A push-to-reset circuit breaker has to sit in the front of a power strip, in a bay 21 mm long. Design the piece that holds it in the housing's track.

- Breaker: neck M11 x 1 with a flat 4.8 mm from its axis, standing 7.5 mm out of a case 14 mm along the strip and 29 mm across. The case lies behind the piece. A round nut, 17.5 mm across and 3.5 mm high, clamps from the front.
- The breaker must not turn when the nut is tightened.
- A finger presses the button with up to 30 N.
- Track, from the front face: lips 37.4 mm apart, 1.8 mm thick; groove 41.8 mm wide, 1.8 to 3.8 mm deep; rails 35.4 mm apart inside, 37.8 mm outside, pockets beyond them down to 5.2 mm. The piece slides in endways and keeps the track's walls from spreading.
- Flame-retardant, 20,000 a year.

Pressing the button bends the piece between the rails, about 36.6 mm apart: 30 x 36.6 / 4 = 275 Nmm. A plain 2 mm plate has only 9.7 mm of width left beside the hole and would see about 42 MPa, too close to what PC-ABS bears. I add two cross ribs, 1.2 mm thick and 6 mm high. Alone they would carry it at about 20 MPa. They stand 9.5 mm either side of the centre, clear of the 14 mm case, and are 34.8 mm long to pass between the rails.

The hole follows the neck with 0.15 mm of play all round, flat included, and the flat takes the nut's torque. The nut overlaps the plate by about 3 mm.

At each side a 1.6 mm tongue runs in the groove, with a bead hooked behind the rail. Everything draws in one direction, so PC-ABS V0 in a two-plate mould does it.

CAD program (OpenSCAD, mm):

```openscad
// Breaker carrier.

$fn = 96;

RAIL_IN = 17.7;
DRAFT = 0.6;
ROOT_R = 0.5;
PLATE_W = 36.8;
SEAM = 0.5;
PLATE_T = 2;
TONGUE_IN = 15.8;
TONGUE_OUT = 20.6;
TONGUE_T = 1.6;
BEAD_W = 1.4;  // behind the rails: each module ties the housing's walls together
BEAD_H = 1.2;
LEAD_IN = 0.8;  // at the ends of tongues and beads
BETWEEN_RAILS = 2 * RAIL_IN - 0.6;
BRACE_T = 1.2;  // cross ribs under the plate
BRACE_DEPTH = 8;
BRACE_OFF = 2.5;
BREAKER_L = 21;
CUTOUT_PLAY = 0.15;
BREAKER_CASE = [14, 29, 1.5];
NECK_D = 11;
NECK_FLAT = 4.8;
DECK = PLATE_T + TONGUE_T;  // from the front face to the underside of the tongues
eps = 0.01;

// A square on its corner, to cut chamfers with legs of the given size.
module diamond(leg) {
    circle(r = leg, $fn = 4);
}

// What is taken off under the ends of the tongues, where they meet the rails.
module tongue_ramps(length) {
    for (x = [-length / 2, length / 2], side = [0, 1])
        mirror([0, side, 0])
            translate([x, BETWEEN_RAILS / 2, -DECK])
                rotate([-90, 0, 0])
                    linear_extrude(TONGUE_OUT - BETWEEN_RAILS / 2 + eps)
                        diamond(LEAD_IN);
}

// The outer corners of the tongues.
module tongue_corners(length) {
    for (x = [-length / 2, length / 2], y = [-TONGUE_OUT, TONGUE_OUT])
        translate([x, y, -DECK - eps])
            linear_extrude(TONGUE_T + 2 * eps)
                diamond(LEAD_IN);
}

module beads(length) {
    bead_end = length / 2 - LEAD_IN;
    bead_in = TONGUE_OUT - BEAD_W;
    for (side = [0, 1])
        mirror([0, side, 0])
            translate([0, 0, -DECK - BEAD_H])
                linear_extrude(BEAD_H + eps)
                    polygon([
                        [-bead_end + LEAD_IN, bead_in],
                        [bead_end - LEAD_IN, bead_in],
                        [bead_end, bead_in + LEAD_IN],
                        [bead_end, TONGUE_OUT],
                        [-bead_end, TONGUE_OUT],
                        [-bead_end, bead_in + LEAD_IN],
                    ]);
}

// Plate and tongues, seen along the housing.
module section() {
    half = [
        [TONGUE_IN, -PLATE_T],
        [TONGUE_IN, -DECK],
        [TONGUE_OUT, -DECK],
        [TONGUE_OUT, -PLATE_T],
        [PLATE_W / 2, -PLATE_T],
        [PLATE_W / 2, -SEAM],
        [PLATE_W / 2 - SEAM, 0],
    ];
    // the inner corners between plate and tongues
    offset(r = -SEAM / 2)
        offset(delta = SEAM / 2)
            polygon(concat(
                half,
                [for (i = [len(half) - 1 : -1 : 0]) [-half[i].x, half[i].y]]
            ));
}

module rib() {
    height = BRACE_DEPTH - PLATE_T;
    corner_r = ROOT_R / 2;
    hull()
        for (x = [-1, 1], y = [-1, 1])
            translate([
                x * (BRACE_T / 2 - corner_r),
                y * (BETWEEN_RAILS / 2 - corner_r),
                -BRACE_DEPTH
            ])
                cylinder(
                    h = height + eps,
                    r1 = corner_r - height * tan(DRAFT),
                    r2 = corner_r + eps * tan(DRAFT)
                );
}

// The face of a module; braces are the places of its cross ribs.
module make_plate(length, braces = []) {
    difference() {
        rotate([90, 0, 90])
            linear_extrude(length, center = true)
                section();
        for (x = [-length / 2, length / 2])
            translate([x, 0, 0])
                rotate([90, 0, 0])
                    linear_extrude(PLATE_W + 2 * eps, center = true)
                        diamond(SEAM);
        tongue_corners(length);
        tongue_ramps(length);
    }
    beads(length);
    for (x = braces)
        translate([x, 0, 0])
            rib();
}

// The breaker's neck; the flat keeps it from turning.
module neck_outline(grow = 0) {
    radius = NECK_D / 2 + grow;
    flat = NECK_FLAT + grow;
    intersection() {
        circle(r = radius);
        translate([-radius - 1, -flat])
            square([2 * radius + 2, flat + radius + 1]);
    }
}

length = BREAKER_L;
unit_l = BREAKER_CASE[0];

brace = unit_l / 2 + BRACE_OFF;

difference() {
    make_plate(length, [-brace, brace]);
    translate([0, 0, -DECK])
        linear_extrude(DECK + eps)
            neck_outline(CUTOUT_PLAY);
}
```
